This piece joins the two side plates of a slope mower's frame at the front, carries two lamps and closes the ends of two tubes; 300 are needed a year. Seen from the front, with heights above ground, the side plates' inner faces are 594 mm apart and reach from 135 to 395; the tubes, 25 wide and 40 high with 2 mm walls, lie against them with their tops at 395; the lamps have 76 mm bodies and 80 mm bezels, centred 168 either side of the middle at 320, and each lamp's bracket hangs by an M6 screw from a level face at 392, 18 behind the front. Grass needs an opening at least 450 wide and 220 high, and a stump may push one wheel back with 1,500 N, 95 mm outside its side plate.

The stump puts 1,500 × 0.095 = 142 N m into one corner of the frame, so the piece must keep the side plates square while leaving its lower part open. I use 3 mm S355, laser-cut with one fold.

The top folds back into a flange 31 deep. It stiffens the edge, fits between the tubes at 543 wide, and gives the lamp brackets their level face. The gap there is 594 − 2 × 25 = 544, and tubes a few tenths oversize would keep out a flange of that width, so each end stops 0.5 short. Beside it the plate stays flat as two ears, 25.5 wide, which close the tubes. The ears end at 393, leaving 2 mm of tube wall for a weld, and a 3 mm relief slot at each end of the fold keeps the bend from tearing. Each slot crosses the tube's side wall and opens 0.5 mm into its bore, so the corner weld must fill it to close the tube.

The opening's crown is at 240, with 35 mm corner radii. Its sides slope outward to the feet, so the plate is broadest where the legs join the upper band. Lamp holes are 77 mm: the body passes and the bezel covers the edge.

CAD program (FreeCAD, mm):

```python
"""Front plate."""

import FreeCAD as App
import Part
from FreeCAD import Vector

PLATE = 3
CLEAR = {3: 3.4, 5: 5.5, 6: 6.6, 8: 9, 10: 11}  # clearance holes
SIDES = (1, -1)  # left, right
HALF = 300
INNER = HALF - PLATE
FOOT_Z = 135
RAIL_W = 25
RAIL_WALL = 2
RAIL_TOP = 395
FLANGE_PLAY = 0.5  # at each end, for rails slightly oversize
FLANGE_Y, FLANGE_HALF = 2 * PLATE + RAIL_W, INNER - RAIL_W - FLANGE_PLAY  # the front plate's flange lies between the rails
FRONT_EAR_Z = RAIL_TOP - RAIL_WALL  # beside the flange the plate stays flat and closes the rails; the corner weld, dressed to the bend's round, isn't drawn
NOSE_FOOT, NOSE_CROWN, NOSE_Z, NOSE_R = 280, 240, 240, 35  # the front arch, from the centre line
LAMP_X = 168
LAMP_Z = 320
LAMP_BODY = 76
LAMP_SCREW_Y = 18


def prism(corners, along):
    """A polygon through (x, y, z) or (x, y, z, corner radius), extruded."""
    points = [Vector(*c[:3]) for c in corners]
    solid = Part.Face(Part.makePolygon(points + points[:1])).extrude(along)
    for x, y, z, radius in (c for c in corners if len(c) == 4):
        middle = Vector(x, y, z) + along * 0.5
        edges = [e for e in solid.Edges if e.CenterOfMass.distanceToPoint(middle) < 1e-3]
        solid = solid.makeFillet(radius, edges)
    return solid


def both_sides(half):
    """The corners of a half outline, and their mirror images."""
    return half + [(-c[0], *c[1:]) for c in half[::-1]]


def ear(side):
    """The flat plate beside the flange, with the bend's relief."""
    inner, outer = side * FLANGE_HALF, side * INNER
    middle, far = side * (FLANGE_HALF + PLATE / 2), side * (FLANGE_HALF + PLATE)
    relief_z = RAIL_TOP - 3 * PLATE  # the relief's lowest point
    start = Vector(far, 0, relief_z + PLATE / 2)
    end = Vector(inner, 0, relief_z + PLATE / 2)
    sides = Part.makePolygon([
        end,
        Vector(inner, 0, FOOT_Z),
        Vector(outer, 0, FOOT_Z),
        Vector(outer, 0, FRONT_EAR_Z),
        Vector(far, 0, FRONT_EAR_Z),
        start,
    ])
    relief = Part.Arc(start, Vector(middle, 0, relief_z), end).toShape()
    return Part.Face(Part.Wire(sides.Edges + [relief])).extrude(Vector(0, PLATE, 0))


section = [
    (-FLANGE_HALF, FLANGE_Y, RAIL_TOP),
    (-FLANGE_HALF, 0, RAIL_TOP, 2 * PLATE),
    (-FLANGE_HALF, 0, FOOT_Z),
    (-FLANGE_HALF, PLATE, FOOT_Z),
    (-FLANGE_HALF, PLATE, RAIL_TOP - PLATE, PLATE),
    (-FLANGE_HALF, FLANGE_Y, RAIL_TOP - PLATE),
]
plate = prism(section, Vector(2 * FLANGE_HALF, 0, 0))
plate = plate.multiFuse([ear(s) for s in SIDES]).removeSplitter()

arch = [(INNER, 0, 0), (INNER, 0, FOOT_Z), (NOSE_FOOT, 0, FOOT_Z + 8, 8), (NOSE_CROWN, 0, NOSE_Z, NOSE_R)]
plate = plate.cut(prism(both_sides(arch), Vector(0, PLATE, 0)))

for s in SIDES:
    plate = plate.cut(Part.makeCylinder((LAMP_BODY + 1) / 2, 3 * PLATE, Vector(s * LAMP_X, -PLATE, LAMP_Z), Vector(0, 1, 0)))
    plate = plate.cut(Part.makeCylinder(CLEAR[6] / 2, 3 * PLATE, Vector(s * LAMP_X, LAMP_SCREW_Y, RAIL_TOP - 2 * PLATE)))

result = plate.removeSplitter()
Part.show(result)
```
